Design the fixed internal gear of a 60:1 strain wave gearbox. Sizes are in mm, from the housing face it lies on, positive toward the motor.

- Mating gear: a flexible cup of hardened and tempered steel, 120 teeth, module 0.3, face 0 to 6, tips on 35.9 when round. A cam pushes it out 0.25 on one axis and in 0.25 on the other. The cup enters from the housing side, where it measures at most 35.8 when round and 36.2 across the long axis on the cam.
- Housing: bore 38 H7, 11.8 deep; eight M3 screws on 44, from 22.5°, each pulling 3.3 kN; two 3 mm pins on 44, at 0° and 180°.
- Cover: bore 50, centred by this gear; its floor is at 9.4, and the 3 mm screw heads must fit under it.
- Torque: 28 N m peak.
- Runs in grease; 1,500 a year.

The ratio and the cup's 120 teeth fix 122 here. Tips on 35.65 mm engage the cup by 0.375 mm on the long axis and clear it by 0.125 mm on the short one. The flanks are convex and follow the path of a cup tooth.

Ductile iron puts an unlike metal against the steel teeth, which slide under load at every turn of the cam.

Spigot, rim and tooth bore are turned in one chucking, so housing, teeth and cover share a centre. The teeth are then broached. That needs a clear way through: the spigot's bore is 36.8 mm, just outside the tooth roots on 36.7.

The gear is 6 mm thick, which puts the screw heads at 9 mm, 0.4 mm under the cover. Friction holds 8 × 3,300 × 0.1 × 0.022 = 58 N m, twice the peak, and the two pins fix the position.

The part in CadQuery (millimetres):

```python
"""Circular spline. The fixed internal gear; its rim centres the cover. Origin: the face that lies on the housing"""

import math
import cadquery as cq

EDGE = 0.3  # broken edges and lead-ins
SEAM = 0.2  # chamfer at seams and on small edges
PILOT_PLAY = 0.03
CENTRE_PLAY = 0.01  # comes off the spigot: h6 in the housing's H7 bore
CLEARANCE = {3: 3.4, 4: 4.5}
DOWEL_D = 3
CAVITY_D = 38
RATIO, MODULE = 60, 0.3
FACE_WIDTH = 6
RING_TEETH = 2 * RATIO + 2
ROOT_ROUND = 0.06
RING_MESH_D, RING_TIP_D, RING_ROOT_D = 36, 35.65, 36.7
RING_GAP, RING_FLANK, RING_ARC = 0.43, 28.5, 0.9  # gap and flank angle on the mesh circle, and the flank's radius
SPLINE_D, SPLINE_SPIGOT, SPLINE_RELIEF_D = 50, 2, 36.8
SPLINE_CIRCLE = 44
SPLINE_SCREWS = 8
SPLINE_DOWELS = 2
SPLINE_SCREW_ANGLE = 180 / SPLINE_SCREWS


def polar(diameter, angle):
    return diameter / 2 * math.cos(math.radians(angle)), diameter / 2 * math.sin(math.radians(angle))


def bolt_circle(diameter, count, start=0):
    return [polar(diameter, start + 360 * k / count) for k in range(count)]


SPLINE_SPOTS = bolt_circle(SPLINE_CIRCLE, SPLINE_SCREWS, SPLINE_SCREW_ANGLE)
DOWEL_SPOTS = bolt_circle(SPLINE_CIRCLE, SPLINE_DOWELS)


def half_section(*corners):
    """Half the section of a round piece, from corners (diameter, z) or (diameter, z, chamfer)."""
    spots = [cq.Vector(d / 2, z, 0) for d, z, *_ in corners]
    points = []
    for k, (_, _, *size) in enumerate(corners):
        if size:
            for neighbour in (spots[k - 1], spots[(k + 1) % len(spots)]):
                points.append(spots[k] + (neighbour - spots[k]).normalized() * size[0])
        else:
            points.append(spots[k])
    return cq.Workplane("XZ").polyline(points).close()


def ring_flank(diameter, side):
    """A point on the arched flank of the circular spline's gap about +X."""
    flank = math.radians(RING_FLANK)
    here = math.asin(math.sin(flank) - (diameter - RING_MESH_D) / 2 / RING_ARC)
    return diameter / 2, side * (RING_GAP / 2 + RING_ARC * (math.cos(flank) - math.cos(here)))


def tooth_gap(flank, open_d, mesh_d, root_d):
    """One gap about +X: two flanks, a rounded root and an open mouth."""
    foot_d = root_d + math.copysign(2 * ROOT_ROUND, open_d - root_d)
    return (
        cq.Workplane("XY")
        .moveTo(*flank(open_d, -1))
        .threePointArc(flank(mesh_d, -1), flank(foot_d, -1))
        .threePointArc((root_d / 2, 0), flank(foot_d, 1))
        .threePointArc(flank(mesh_d, 1), flank(open_d, 1))
        .close()
    )


def ring_gap():
    return tooth_gap(ring_flank, RING_TIP_D - MODULE / 5, RING_MESH_D, RING_ROOT_D)


spigot_d, rim_d = CAVITY_D - CENTRE_PLAY, SPLINE_D - PILOT_PLAY
gap = ring_gap().extrude(FACE_WIDTH).val()
gaps = cq.Workplane("XY").polarArray(0, 0, 360, RING_TEETH).eachpoint(lambda loc: gap.moved(loc))

spline = (
    half_section(
        (SPLINE_RELIEF_D, -SPLINE_SPIGOT), (spigot_d, -SPLINE_SPIGOT, EDGE), (spigot_d, 0), (rim_d, 0, SEAM),
        (rim_d, FACE_WIDTH, EDGE), (RING_TIP_D, FACE_WIDTH), (RING_TIP_D, 0, EDGE), (SPLINE_RELIEF_D, 0))
    .revolve(360, (0, 0, 0), (0, 1, 0))
    .copyWorkplane(cq.Workplane("XY", origin=(0, 0, FACE_WIDTH)))
    .pushPoints(SPLINE_SPOTS)
    .hole(CLEARANCE[3])
    .pushPoints(DOWEL_SPOTS)
    .hole(DOWEL_D)
    .cut(gaps)
)

result = spline
```
